Task: the first gear of a rover's wheel drive. It takes torque from a gear motor whose shaft must slide out axially, while the gear stays in the closed case.

Heights are from the case's pad face. A ball bearing 10 x 22 x 6 lies below it, from -6 to 0, in the case; its inner ring, 13.8 mm outside, carries your gear. The case is relieved down to -7. The next gear has module 2, 26 teeth and 20°, stands 52 mm away and spans 1 to 9; the ratio is 1:1. The cover starts at 10.

The motor's shaft comes from above and ends at -4. It is 6 mm in diameter, with a flat 2.5 mm from its axis up to +10.

Peak torque is 6 N m, reversing, at 24 rpm, in grease. Avoid needless weight. Eight are needed a year.

The shaft's flat sets the material. It is 3.3 mm wide and engaged over 12 mm, and 6 N m loads one half of it, with a peak above 500 MPa. Aluminium would yield there, so the gear is 42CrMo4, bought quenched and tempered, then turned, hobbed and blackened.

A 10.01 mm journal is pressed into the bearing, and a 13 mm collar, 1 mm high, bears on the inner ring only. The gear thus has its own support, and the motor can leave without it. The D-shaped bore is broached right through with 0.02 mm of clearance at radius and flat. A cone at its mouth guides the shaft in.

Steel is heavy, so six 11 mm holes on a 30 mm circle take out about 36 g. They leave 3 mm under the tooth roots and 4 mm between holes.

The model, in FreeCAD:

```python
"""Motor gear. Its z = 0 is the lower face of the teeth, 1 mm above the case's pad face; PAD_H and GEAR_Z count from the case's underside."""

import math
import FreeCAD as App
import Part
from FreeCAD import Vector

EDGE, LEAD = 0.3, 0.5  # broken edge, lead-in chamfer
SLIP = 0.02
BRG_D = 10
BRG_W = 6
BRG_JOURNAL = BRG_D + 0.01
GEAR_M, GEAR_N, GEAR_W, BACKLASH = 2, 26, 8, 0.12
PAD_H = 9
GEAR_Z = PAD_H + 1
COLLAR_D = 13
MOTOR_SHAFT = 6
MOTOR_FLAT = 2.5
MOTOR_GEAR_HOLE, MOTOR_GEAR_PCD = 11, 30


def polar(r, angle):
    return Vector(r * math.cos(math.radians(angle)), r * math.sin(math.radians(angle)), 0)


def bolt_circle(d, count, start=0):
    return [polar(d / 2, start + 360 * k / count) for k in range(count)]


def spline(points):
    curve = Part.BSplineCurve()
    curve.interpolate(points)
    return curve.toShape()


def gear_outline(module, teeth, backlash):
    """Face of a 20 degree involute spur gear with a tooth on +x."""
    pitch_r, pressure = module * teeth / 2, math.radians(20)
    base_r, tip_r, root_r = pitch_r * math.cos(pressure), pitch_r + module, pitch_r - 1.25 * module

    def half_tooth(r):
        roll = math.acos(min(base_r / r, 1))
        return math.degrees((math.pi * module - 2 * backlash) / 4 / pitch_r + math.tan(pressure) - pressure - math.tan(roll) + roll)

    foot_r = max(base_r, root_r + 0.4 * module)
    flank = [(root_r, half_tooth(foot_r) + math.degrees(0.22 * module / root_r))]
    flank += [(r, half_tooth(r)) for r in (foot_r + (tip_r - foot_r) * k / 4 for k in range(5))]
    rising, falling = [polar(r, -a) for r, a in flank], [polar(r, a) for r, a in flank[::-1]]
    tooth = [
        spline(rising),
        Part.Arc(rising[-1], Vector(tip_r, 0, 0), falling[0]).toShape(),
        spline(falling),
        Part.Arc(falling[-1], polar(root_r, 180 / teeth), polar(root_r, 360 / teeth - flank[0][1])).toShape(),
    ]
    edges = [edge.rotated(Vector(0, 0, 0), Vector(0, 0, 1), 360 * k / teeth) for k in range(teeth) for edge in tooth]
    return Part.Face(Part.Wire(edges))


shoulder = PAD_H - GEAR_Z
end = shoulder - BRG_W + 0.2

gear = gear_outline(GEAR_M, GEAR_N, BACKLASH).extrude(Vector(0, 0, GEAR_W))

profile = Part.makePolygon([
    Vector(0, 0, end),
    Vector(BRG_JOURNAL / 2 - LEAD, 0, end),
    Vector(BRG_JOURNAL / 2, 0, end + LEAD),
    Vector(BRG_JOURNAL / 2, 0, shoulder),
    Vector(COLLAR_D / 2, 0, shoulder),
    Vector(COLLAR_D / 2, 0, 0),
    Vector(0, 0, 0),
    Vector(0, 0, end),
])
journal = Part.Face(profile).revolve(Vector(0, 0, 0), Vector(0, 0, 1), 360)
gear = gear.fuse(journal).removeSplitter()

bore = Part.makeCylinder(MOTOR_SHAFT / 2 + SLIP, GEAR_W - end, Vector(0, 0, end))
bore = bore.common(Part.makeBox(
    MOTOR_SHAFT + MOTOR_FLAT + SLIP, 2 * MOTOR_SHAFT, GEAR_W - end, Vector(-MOTOR_SHAFT, -MOTOR_SHAFT, end)))
gear = gear.cut(bore)

mouth_h = MOTOR_SHAFT / 2 + EDGE - MOTOR_FLAT + 0.1
gear = gear.cut(Part.makeCone(MOTOR_FLAT - 0.1, MOTOR_SHAFT / 2 + EDGE, mouth_h, Vector(0, 0, GEAR_W - mouth_h)))

for spot in bolt_circle(MOTOR_GEAR_PCD, 6, 30):
    gear = gear.cut(Part.makeCylinder(MOTOR_GEAR_HOLE / 2, GEAR_W, spot))

result = gear.removeSplitter()
Part.show(result)
```
